A small washing robot has a welded stainless hull with a removable 3 mm deck. This part is the frame that the deck closes onto. Positions are from the hull's centreline (x) and the point midway between its front and rear lower track axles (y, rearward positive).

- Hull sides: inner faces at x = ±116. The nose shell ends at y = −142.
- The rear wall supports the frame from below; its outer face is at y = 132. The deck reaches back to y = 156.
- An electronics tray, 192 wide from y = −118 to 112, must drop through.
- Behind the wall at x = −60 sits a plug with a 24 mm nut. Fingers need 25 mm on each side of it, from above.
- IP65 against spray, also after repeated opening with hand tools.
- The robot is lifted by its deck: 800 N upward.
- 200 a year.

The frame has to stay flat and tight although it is welded in on all sides. I laser-cut it from 304 plate, weld it, and only then face it to 11 mm, groove and tap it.

The opening is 194 × 237 mm, which leaves the tray 1 mm on each side. Hands and leads pass here, and plain cut edges would be sharp, so both edges of the opening have a 0.3 mm chamfer, like the frame's outer outline. The upper one is cut after facing, which leaves a fresh sharp edge, and 1.2 mm of land remains between it and the O-ring's groove. The sides are 19 mm wide. In that width lie a 4 mm groove for a 3 mm O-ring and, outside it, the M5 threads, with 2 mm of land between. The groove is 2.3 mm deep, so the cord is squeezed by 23% while the deck rests metal to metal.

Ten M5 holes share the 800 N, about 80 N each on average. They are blind: the drill stops about 9.2 mm deep, so no screw opens a path into the hull. A notch 74 mm wide in the rear edge is the nut's 24 mm plus twice 25 mm for fingers.

CAD program (CadQuery, mm):

```python
"""Deck rim. Its top is faced, grooved and tapped after welding."""

import math
import cadquery as cq

PITCH = {2: 0.4, 3: 0.5, 4: 0.7, 5: 0.8, 8: 1.25, 10: 1.5}  # metric coarse threads
CORD_GROOVE = 4
CORD_DEPTH = 2.3
POINT = 140
EDGE_BREAK = 0.3  # chamfer on the edges of the frame's outer outline and hatch, as it is too large to tumble
HULL_X = 121
SIDE_T = 5
INSIDE_X = HULL_X - SIDE_T
DECK_FRONT = -146
DECK_REAR = 156
RIM_FRONT = DECK_FRONT + 4
RIM_T, RIM_TAP, HATCH_X, HATCH_FRONT, HATCH_REAR, HATCH_R = 11, 7.2, 97, -119, 118, 6
HATCH_Y, DECK_RING_OUT = (HATCH_FRONT + HATCH_REAR) / 2, 3.5  # the deck lies on the rim metal to metal, and its O-ring runs this far outside the hatch, inside the screws
WALL_Y = 132
SOCKET_AT = (-60, 112)
NOTCH_W = 74  # deck and rim leave 25 mm for fingers round the tether plug's nut
DECK_SCREW_X, DECK_SCREW_Y, DECK_SCREW_PITCH = 107, -129, 92
DECK_SCREWS = [(x, DECK_SCREW_Y + row * DECK_SCREW_PITCH) for row in range(4) for x in (-DECK_SCREW_X, 0, DECK_SCREW_X) if x or row in (0, 3)]


def point_of(d):
    return d / 2 / math.tan(math.radians(POINT / 2))


def core(d, pitch=None):
    """The tap drill."""
    return round(d - (pitch or PITCH[d]) + 0.001, 1)


def tap_room(d, depth, pitch=None):
    """How deep the drill goes under a thread."""
    return depth + 1.6 * (pitch or PITCH[d])


def tapped(d, depth, pitch=None):
    """A blind tapped hole, from z = 0 down."""
    small, deep = core(d, pitch), tap_room(d, depth, pitch)
    return (
        cq.Workplane("XZ")
        .polyline([(0, 0), (d / 2, 0), (d / 2, -depth), (small / 2, -depth), (small / 2, -deep), (0, -deep - point_of(small))])
        .close()
        .revolve(360, (0, 0, 0), (0, 1, 0))
    )


def beside(track, offset):
    """Length, width and corner of a line this far outside the track."""
    length, width, corner = track
    return length + 2 * offset, width + 2 * offset, corner + offset


def rounded_block(track, height):
    """A block with rounded corners, from z = 0 up."""
    length, width, corner = track
    return cq.Workplane("XY").rect(length, width).extrude(height).edges("|Z").fillet(corner)


def cord_groove(track):
    """For an O-ring that is laid along the track, from z = 0 down."""
    outer = rounded_block(beside(track, CORD_GROOVE / 2), CORD_DEPTH)
    inner = rounded_block(beside(track, -CORD_GROOVE / 2), CORD_DEPTH)
    return outer.cut(inner).translate((0, 0, -CORD_DEPTH))


DECK_HATCH = (2 * HATCH_X, HATCH_REAR - HATCH_FRONT, HATCH_R)
DECK_RING = beside(DECK_HATCH, DECK_RING_OUT)

notch = rounded_block((NOTCH_W, 2 * (DECK_REAR - WALL_Y), 6), RIM_T).translate((SOCKET_AT[0], DECK_REAR, 0))
hatch = rounded_block(DECK_HATCH, RIM_T).translate((0, HATCH_Y, 0))
screw_hole = tapped(5, RIM_TAP).val()

rim = (
    cq.Workplane("XY")
    .center(0, (RIM_FRONT + DECK_REAR) / 2)
    .rect(2 * INSIDE_X, DECK_REAR - RIM_FRONT)
    .extrude(RIM_T)
    .cut(notch)
    .cut(hatch)
    .faces("|Z")
    .edges()
    .chamfer(EDGE_BREAK)  # hands and leads pass the hatch; its upper edge is chamfered after facing
    .cut(cord_groove(DECK_RING).translate((0, HATCH_Y, RIM_T)))
)
for x, y in DECK_SCREWS:
    rim = rim.cut(cq.Workplane(obj=screw_hole.translate(cq.Vector(x, y, RIM_T))))

result = rim
```
